- Five spare BT40 tool holders stand on this shelf, on the side of a control cabinet, within the operator's reach.
- Datum: the outer face of two upright 25 mm square tubes, 304 over their outsides.
- Holder: taper 44.45 at its large end, flange 63, about 100 from flange to the end of the pull stud; up to 2 kg with its tool.
- A moving sheet-metal wall of the machine passes 230 from the uprights' face. An arm's gap of 120 must stay free (ISO 13854).
- A tray of the same outline is welded to the same uprights, its underside 144 above the lower shelf's deck. A holder with its 10 mm end mill stands 106 above the deck.
- People walk past, so no sharp corner may stick out, and the tapers should be shielded from knocks.
- Shop air, oily hands. 300 a year, as each machine has two.

The arm's gap leaves 230 − 120 = 110 mm of depth, and the uprights give 304 mm of length. Five 63 mm flanges in one row need 315 mm, which doesn't fit. I stagger them in two rows, 33 and 67 mm from the uprights at 56 mm pitch. Neighbours are then 65.5 mm apart, and the flanges clear by 2.5 mm.

Each holder drops taper first into a 45 mm hole and rests on its flange. The stud hangs about 100 mm down, so the skirts are 124 mm deep at the uprights and rise to 75 mm at the front. They stiffen the deck, give a long weld to each upright, and shield the tapers. A taper ends 67 mm below the deck's top: a front skirt of 57 mm would leave its last 10 mm bare, and 75 mm covers it with 8 mm to spare. Only the pull stud hangs lower, by about 25 mm, some 35 mm behind the skirt's face.

To lift a holder straight out takes about 100 + 106 = 206 mm above the deck. On the lower shelf a tray at 144 mm is 62 mm short of that, so I have asked the tray's designer to weld it on 80 mm higher, which leaves 224 mm. It fits there, as the upper shelf's skirts end 413 mm above the lower deck.

The two outer corners are cut off at 55 mm. The deck and its five skirts are one 2 mm steel blank, laser-cut, bent and painted. For 10 kg of tools that is ample.

The model, in build123d:

```python
"""Tool shelf. Holds five spare BT40 holders."""

import math
from build123d import *

UP = (0, 0, 1)
RIGHT = (1, 0, 0)
SHEET = 2
SHELF_Y = (150, 454)
SHELF_DEPTH = 110
SHELF_CHAMFER = 55
SHELF_PITCH, SHELF_ROWS = 56, (33, 67)  # staggered, so that the holders' 63 flanges clear each other


def seat(point, out):
    """The place of a part whose +z looks out of a face; on a wall its +y is up."""
    level = Vector(UP).cross(Vector(out))
    return Plane(tuple(point), level if level.length else RIGHT, tuple(out)).location


def seats(points, out):
    return [seat(p, out) for p in points]


def opposite(way):
    return tuple(-v for v in way)


def row(count, pitch, middle=0):
    return [middle + (k - (count - 1) / 2) * pitch for k in range(count)]


def bosses(points, out, d, height, mode=Mode.ADD):
    with Locations(*seats(points, out)):
        Cylinder(d / 2, height, align=(Align.CENTER, Align.CENTER, Align.MIN), mode=mode)


def holes(points, out, d, depth=SHEET):
    """Holes into the face that looks toward out."""
    bosses(points, opposite(out), d, depth, Mode.SUBTRACT)


def normal_of(loop):
    return sum((a.cross(b) for a, b in zip(loop, loop[1:] + loop[:1])), Vector()).normalized()


def common_edges(loop, other):
    """Pairs of edges that lie on one another, by their first corners."""
    pairs = []
    for i, (a, b) in enumerate(zip(loop, loop[1:] + loop[:1])):
        way = (b - a).normalized()
        for k, ends in enumerate(zip(other, other[1:] + other[:1])):
            along = sorted((p - a).dot(way) for p in ends)
            if all((p - a).cross(way).length < 1e-3 for p in ends) and min(along[1], (b - a).length) - max(along[0], 0) > 1:
                pairs.append((i, k, (ends[1] - ends[0]).dot(way) > 0))
    return pairs


def set_back(loop, setbacks):
    """The loop with each edge moved inward by its setback."""
    normal, out = normal_of(loop), []
    ways = [(b - a).normalized() for a, b in zip(loop, loop[1:] + loop[:1])]
    for k, corner in enumerate(loop):
        before, after = normal.cross(ways[k - 1]), normal.cross(ways[k])
        out.append(corner + before * setbacks[k - 1] + ways[k - 1] * ((setbacks[k] - setbacks[k - 1] * before.dot(after)) / ways[k - 1].dot(after)))
    return out


def fold(out, *panels, t=SHEET):
    """Adds a blank bent at an inside radius of one thickness. Each panel is the outline of a face on the show side, the first
    looking toward out. A panel is bent from the first earlier one that it borders; its other borders are corner seams."""
    loops = [[Vector(p) for p in panel] for panel in panels]
    if normal_of(loops[0]).dot(Vector(out)) < 0:
        loops[0].reverse()
    setbacks, bends = [[0] * len(loop) for loop in loops], []
    for n, loop in enumerate(loops[1:], 1):
        if next(same for earlier in loops[:n] for _, _, same in common_edges(earlier, loop)):
            loop.reverse()
        for count, (m, i, k) in enumerate((m, i, k) for m in range(n) for i, k, _ in common_edges(loops[m], loop)):
            way = (loops[m][(i + 1) % len(loops[m])] - loops[m][i]).normalized()
            angle = math.atan2(normal_of(loops[m]).cross(normal_of(loop)).dot(way), normal_of(loops[m]).dot(normal_of(loop)))
            reach = (t if angle > 0 else 0) + (0 if count else t)
            setbacks[m][i] = setbacks[n][k] = reach * math.tan(abs(angle) / 2) + (0.1 if count else 0)
            if not count:
                bends.append((m, i, n, k, way, angle))
    flats = [set_back(loop, backs) for loop, backs in zip(loops, setbacks)]
    solids = [Solid.extrude(Face(Wire.make_polygon(flat)), normal_of(flat) * -t) for flat in flats]
    for m, i, n, k, way, angle in bends:
        start, normal = flats[m][i], normal_of(flats[m])
        first = max(0, (flats[n][(k + 1) % len(flats[n])] - start).dot(way))
        last = min((flats[m][(i + 1) % len(flats[m])] - start).dot(way), (flats[n][k] - start).dot(way))
        a, b = start + way * first, start + way * last
        axis = Axis(a - normal * 2 * t, way) if angle > 0 else Axis(a + normal * t, -way)
        solids.append(Solid.revolve(Face(Wire.make_polygon([a, b, b - normal * t, a - normal * t])), math.degrees(abs(angle)), axis))
    add(solids)


def relieved(a, b, at_a, at_b):
    """An edge, shortened at its ends so that its flange bends clear of the next."""
    way = (Vector(b) - Vector(a)).normalized()
    return [tuple(Vector(a) + way * at_a), tuple(Vector(b) - way * at_b)]


def shelf(at_wall, at_chamfer, at_rim):
    """A deck with five skirts that grow toward the uprights."""
    half, x = (SHELF_Y[1] - SHELF_Y[0]) / 2, SHELF_DEPTH
    right = [(0, half, at_wall), (x - SHELF_CHAMFER, half, at_chamfer), (x, half - SHELF_CHAMFER, at_rim)]
    edge = right + [(u, -v, h) for u, v, h in right[::-1]]
    hems = [relieved(a, b, 3, 3) if k % 2 else (a, b) for k, (a, b) in enumerate(zip(edge, edge[1:]))]
    with BuildPart() as part:
        fold(UP, [(u, v, 0) for u, v, _ in edge], *[[(u, v, 0), (p, q, 0), (p, q, -k), (u, v, -h)] for (u, v, h), (p, q, k) in hems])
    return part.part


with BuildPart() as part:
    add(shelf(124, 88, 75))  # the tapers end 67 below the deck's top
    holes([(SHELF_ROWS[k % 2], y, 0) for k, y in enumerate(row(5, SHELF_PITCH))], UP, 45)

result = part.part
```
